- One of four landing legs of a 3.1 kg drone; 1,600 a year.
- Datum: the hinge shaft, 248 mm above the ground. The leg plugs into a carrier on it that points 42° below level; x runs along the carrier.
- The carrier's pocket is 28.4 × 9.4 mm at its mouth, x = 27, and reaches in to x = 6.2, each side closing by 0.5°. A key 2 mm wide and 2.2 mm high runs along its floor. Its top wall has a window from x = 9.4 to 14.1, 9 mm wide.
- The foot stands 183 mm out from the shaft.
- Hard landing: 35 N upward at the foot.
- It goes in by hand, stays in flight, and comes out with a firm pull.
- Grass, gravel, rain, -30 to +50 °C.

Landing bends the leg most where it enters the carrier: 35 N × 163 mm = 5.7 N m. The tongue there is 9.3 mm deep, with four ribs under a plate of about 1.8 mm, and sees about 31 MPa. Glass-filled nylon carries this and still bends enough for a snap.

The snap is cut from the tongue's top plate by two slots. Its barb stands 0.8 mm high on an arm about 11.5 mm long, a strain of 1.6 % as it goes in. The barb's back slopes by 35°, so a firm pull frees it. The tongue tapers with the pocket, and its middle groove clears the key only the right way up.

Below, the leg is a channel open underneath, with 1.9 mm walls and five cross ribs, so it leaves the mould without slides. It narrows from 31 to 15 mm and ends in a round foot of 22 mm.

The part in FreeCAD (millimetres):

```python
"""Leg."""

import math
import FreeCAD as App
import Part
from FreeCAD import Vector

SIDES = (1, -1)
HINGE_Z = 248
LEG_DROP = 42  # the carrier points so far below level
RIB_BLEND, BOSS_BLEND = 0.8, 0.5
CARRIER_R = 6.5
CARRIER_L = 27
POCKET_X = 6.5
POCKET_H = 4.7
BARB_X = 14
BARB_H = 0.8
BARB_BACK = 35
POCKET_DRAFT = 0.5
TONGUE_PLAY = 0.05
TONGUE_TOP = 1.8
TONGUE_RIBS = ((5.3, 8.2), (10.6, 13.9))
LEG_WALL = 1.9
LEG = ((CARRIER_L, 6.4, 8.5, 15.5, 12.8), (60, 6.4, 8, 14.4, 15.6), (85, 5.6, 7.6, 13.6, 16.4), (110, 1.2, 7.2, 12.9, 16.4), (140, -7.4, 6.6, 12, 15.6),
       (220, -32, 5.2, 9.8, 13.6), (306, -58.4, 4, 7.6, 12.6))  # x, back, half width of back and of flanks, depth
LEG_CLIPS, LEG_RIBS = (45, 97, 149, 201), (70, 122, 174, 226, 274)
FOOT_X, FOOT_R, FOOT_T = 183, 11, 3

FLAT = App.Placement()
ALONG_X = App.Placement(Vector(0, 0, 0), App.Rotation(Vector(1, 1, 1), 120))  # outlines in (y, z) with levels in x
SIDE_VIEW = App.Placement(Vector(0, 0, 0), App.Rotation(Vector(1, 0, 0), 90))  # outlines in (x, z) with levels in -y


def tan(degrees):
    return math.tan(math.radians(degrees))


def anticlockwise(corners):
    corners = [(*c, 0)[:3] for c in corners]
    return corners if sum(a[0] * b[1] - b[0] * a[1] for a, b in zip(corners, corners[1:] + corners[:1])) > 0 else corners[::-1]


def bends(corners):
    """Each corner with its blend radius, the ways in and out, and the angle turned there."""
    corners = anticlockwise(corners)
    for before, (x, y, r), after in zip(corners[-1:] + corners, corners, corners[1:] + corners[:1]):
        here = Vector(x, y, 0)
        into = (here - Vector(before[0], before[1], 0)).normalize()
        out = (Vector(after[0], after[1], 0) - here).normalize()
        yield here, r, into, out, math.atan2(into.cross(out).z, into.dot(out))


def outline(corners, level=0, on=FLAT):
    """A wire from corners (x, y) or (x, y, blend radius), at a level of a plane."""
    blends = []
    for here, r, into, out, turn in bends(corners):
        here = here + Vector(0, 0, level)
        reach = r * abs(math.tan(turn / 2))
        middle = here + (out - into).normalize() * (r * (1 / math.cos(turn / 2) - 1)) if r else here
        blends.append([on.multVec(p) for p in (here - into * reach, middle, here + out * reach)])
    edges = []
    for (start, middle, end), following in zip(blends, blends[1:] + blends[:1]):
        if (end - start).Length > 1e-6:
            edges.append(Part.Arc(start, middle, end).toShape())
        edges.append(Part.LineSegment(end, following[0]).toShape())
    return Part.Wire(edges)


def inset(corners, by):
    """The sharp-cornered outline with every side moved inward."""
    moved = []
    for here, _, into, out, turn in bends(corners):
        p = here + Vector(-into.y - out.y, into.x + out.x, 0) * (by / (1 + math.cos(turn)))
        moved.append((p.x, p.y))
    return moved


def between(rows, x):
    """The row at x, on curves that pass through the rows and never overshoot them."""
    rates = [[(v - u) / (b[0] - a[0]) for u, v in zip(a, b)] for a, b in zip(rows, rows[1:])]
    slopes = [rates[0], *([2 * p * q / (p + q) if p * q > 0 else 0 for p, q in zip(a, b)] for a, b in zip(rates, rates[1:])), rates[-1]]
    k = max(0, min(sum(r[0] <= x for r in rows) - 1, len(rows) - 2))
    h = rows[k + 1][0] - rows[k][0]
    t = (x - rows[k][0]) / h
    return [(1 + 2 * t) * (1 - t) ** 2 * a + t * (1 - t) ** 2 * h * p + t * t * (3 - 2 * t) * b + t * t * (t - 1) * h * q
            for a, b, p, q in zip(rows[k], rows[k + 1], slopes[k], slopes[k + 1])]


def steps(start, end, count):
    return [start + (end - start) * k / count for k in range(count + 1)]


def creases(part, where, least=45):
    """The sharp edges that are to be blended: the outer edges of a room."""
    edges = []
    for edge in part.Edges:
        if edge.Degenerated:
            continue
        middle = edge.valueAt(edge.getParameterByLength(edge.Length / 2))
        if not where(middle):
            continue
        faces = part.ancestorsOfType(edge, Part.Face)
        if len(faces) != 2:
            continue
        a, b = [face.normalAt(*face.Surface.parameter(middle)) for face in faces]
        # beside an inside corner this point lies in the material
        if math.degrees(a.getAngle(b)) > least and not part.isInside(middle + (a - b) * 0.01, 1e-6, False):
            edges.append(edge)
    return edges


def slab(corners, a, b, draft=0, on=FLAT):
    """An outline drawn out from level a to level b of a plane, narrowing by its draft."""
    first = outline(corners, a, on)
    if draft:
        last = outline(inset(corners, abs(b - a) * tan(draft)), b, on)
        return Part.makeLoft([first, last], True, True)
    return Part.Face(first).extrude(on.Rotation.multVec(Vector(0, 0, b - a)))


def pad(x0, x1, y0, y1, a, b, draft=0):
    """A block between two x, two y and two levels, with draft."""
    return slab([(x0, y0), (x1, y0), (x1, y1), (x0, y1)], a, b, draft)


def leg_body(wall=0):
    """The leg's outside or, with a wall, the room under its back."""
    sections = []
    for x in steps(LEG[0][0], LEG[-1][0], 20):
        _, z, back, flank, depth = between(LEG, x)
        half = [(flank - wall + 0.3 * bool(wall), z - depth - 5 * bool(wall)), (flank - 0.5 - wall, z - 0.55 * depth - 0.4 * wall, 2 * wall), (back - 0.5 * wall, z - 1.04 * wall, wall)]
        sections.append(outline(half + [(-y, *rest) for y, *rest in half[::-1]], x, ALONG_X))
    return Part.makeLoft(sections, True, False, False, 8)


FLOOR_OF_LEG = App.Placement(Vector(0, 0, 0), App.Rotation(Vector(0, 1, 0), -LEG_DROP)) * App.Placement(Vector(FOOT_X, 0, -HINGE_Z), App.Rotation())


def foot_slot():
    return slab([(283, -1.2), (300.5, -2.4), (300.5, 2.4), (283, 1.2)], -48, -59.5, 3)


def high(x):
    """Half the tongue's height at x."""
    return POCKET_H - TONGUE_PLAY - (CARRIER_L - x) * tan(POCKET_DRAFT)


def make_room():
    inner = TONGUE_RIBS[0]
    room = leg_body(LEG_WALL)
    room = room.cut(slab([(CARRIER_L + 2.1, -15), (CARRIER_L + 2.5, 15), (0, 15), (0, -15)], -30, 30, on=SIDE_VIEW))
    for x in LEG_RIBS:
        _, z, _, _, depth = between(LEG, x)
        room = room.cut(pad(x - 0.8, x + 0.8, -20, 20, z + 1, z - depth + 2.5, 1))
        room = room.makeFillet(BOSS_BLEND, creases(room, lambda p: abs(p.x - x) < 1 and p.z > z - depth))
    for s in SIDES:  # the tongue's inner ribs run on to the first cross rib
        rib = pad(CARRIER_L, LEG_RIBS[0], s * inner[0], s * (inner[0] + 1.7), CARRIER_R, -CARRIER_R, 0.6)
        side = slab([(CARRIER_L, 8), (CARRIER_L, -POCKET_H), (CARRIER_L + 12, -POCKET_H), (LEG_RIBS[0], 2), (LEG_RIBS[0], 8)], -20, 20, on=SIDE_VIEW)
        room = room.cut(rib.common(side))
    return room.makeFillet(BOSS_BLEND, creases(room, lambda p: p.x < LEG_RIBS[0] and abs(p.y) < inner[0] + 0.3 and p.z > -POCKET_H))


def make_tongue():
    width, (inner, outer) = TONGUE_RIBS[1][1], TONGUE_RIBS
    tongue = pad(POCKET_X, CARRIER_L + 1, -width, width, -POCKET_H, POCKET_H, 0.6)
    tongue = tongue.common(slab([(0, high(0)), (0, -high(0)), (30, -high(30)), (30, high(30))], -20, 20, on=SIDE_VIEW))
    for y0, y1 in ((-inner[0], inner[0]), (inner[1], outer[0]), (-outer[0], -inner[1])):
        groove = pad(POCKET_X - 2, CARRIER_L, y0, y1, -POCKET_H - 0.5, high(BARB_X) - TONGUE_TOP, 0.6)
        tongue = tongue.cut(groove.makeFillet(RIB_BLEND, creases(groove, lambda p: p.z > -POCKET_H and p.x > POCKET_X)))
    for s in SIDES:  # lead-in
        tongue = tongue.cut(slab([(POCKET_X - 0.1, s * (POCKET_H - 0.9)), (POCKET_X + 1.3, s * POCKET_H), (POCKET_X - 0.1, s * POCKET_H)], -20, 20, on=SIDE_VIEW))
    return tongue


def make_leg():
    crest, heel = high(BARB_X) + BARB_H, BARB_X + 0.15
    leg = leg_body()
    leg = leg.fuse(pad(CARRIER_L - 0.04, CARRIER_L + 2.6, -LEG[0][3], LEG[0][3], -CARRIER_R + 0.1, CARRIER_R - 0.05, 1))
    foot = Part.makeCylinder(FOOT_R, FOOT_T)
    foot = foot.makeFillet(1.2, [e for e in foot.Edges if e.BoundBox.ZMin > FOOT_T / 2])
    below = Part.makeBox(80, 80, 30, Vector(-40, -40, -30))
    leg = leg.fuse(foot.transformed(FLOOR_OF_LEG.toMatrix()))
    leg = leg.cut(below.transformed(FLOOR_OF_LEG.toMatrix())).removeSplitter()
    leg = leg.cut(make_room())
    leg = leg.fuse(make_tongue())
    for s in SIDES:
        leg = leg.cut(pad(POCKET_X - 1, CARRIER_L - 1.5, s * 3.8, s * 5.1, 0, 6))  # frees the snap arm
    leg = leg.fuse(slab([(BARB_X - 4.4, crest - BARB_H - 0.1), (BARB_X - 1.7, crest), (heel - (BARB_H + 0.1) / tan(BARB_BACK), crest), (heel, crest - BARB_H - 0.1)], -3.6, 3.6, on=SIDE_VIEW))
    for x in LEG_CLIPS:  # slotted clips
        z = between(LEG, x)[1]
        leg = leg.cut(slab([(x - 4, -3.6), (x + 4, -3.6), (x + 4, 3.6), (x - 4, 3.6), (x - 4, 2.3), (x + 2.4, 2.3), (x + 2.4, -2.3), (x - 4, -2.3)], z - 4.5, z + 3))
    return leg.cut(foot_slot())


result = make_leg()
Part.show(result)
```
